A satellite antenna stands on a 6 mm rod above a drone's 1.5 mm thick top plate, and this piece joins rod and plate. The rod is to be bonded in, with its lower end 12 mm above the plate. Four M3 x 6 screws come up through the plate at ±9.2 mm both ways from the rod's axis. A cable grommet with a 16 mm head sits at (14, 23) from that axis and must stay clear. A careless hand may push the antenna sideways with 20 N, 176 mm above the plate. It stands in spray and sun; 200 a year.

The push gives 20 N x 176 mm = 3.5 N m at the plate. Across the 18.4 mm between the screw rows that is about 190 N on two M3 screws, which the 4.5 mm of thread that they engage in 6061 holds easily.

The rod needs length in its socket more than the socket needs strength. I give it a 20 mm deep bore, 6.2 mm wide for the adhesive, in a 14 mm post. With the rod's end at 12 mm, the post is 32 mm high.

The base is a cross of four arms, 8 mm wide and 5 thick, instead of a disc. The arms reach only where the screws are, which saves weight and leaves about 2.5 mm to the grommet. Radii of 6.5 mm join them.

At 200 a year it is milled from bar, mostly from above, then turned over for the underside and threads, and anodised.

The model, in CadQuery:

```python
"""Mast foot."""

import math
import cadquery as cq

LEAD_IN = 0.5
BOND_PLAY = 0.2
MAST_D = 6
FOOT_REACH, FOOT_W, FOOT_T, FOOT_POST_D, FOOT_H, FOOT_SOCKET = 13, 8, 5, 14, 32, 20

cross = (
    cq.Workplane("XY")
    .slot2D(2 * FOOT_REACH + FOOT_W, FOOT_W, 45)
    .extrude(FOOT_T)
    .union(cq.Workplane("XY").slot2D(2 * FOOT_REACH + FOOT_W, FOOT_W, 135).extrude(FOOT_T))
    .edges("|Z")
    .filter(lambda e: math.hypot(e.Center().x, e.Center().y) < FOOT_W)
    .fillet(6.5)
)

foot = (
    cross.faces(">Z")
    .workplane(origin=(0, 0, 0))
    .polarArray(FOOT_REACH, 45, 360, 4)
    .hole(3)
    .union(cq.Workplane("XY").circle(FOOT_POST_D / 2).extrude(FOOT_H))
    .faces(">Z")
    .workplane(origin=(0, 0, 0))
    .cskHole(MAST_D + BOND_PLAY, MAST_D + BOND_PLAY + 2 * LEAD_IN, 90, FOOT_SOCKET)
)

result = foot
```
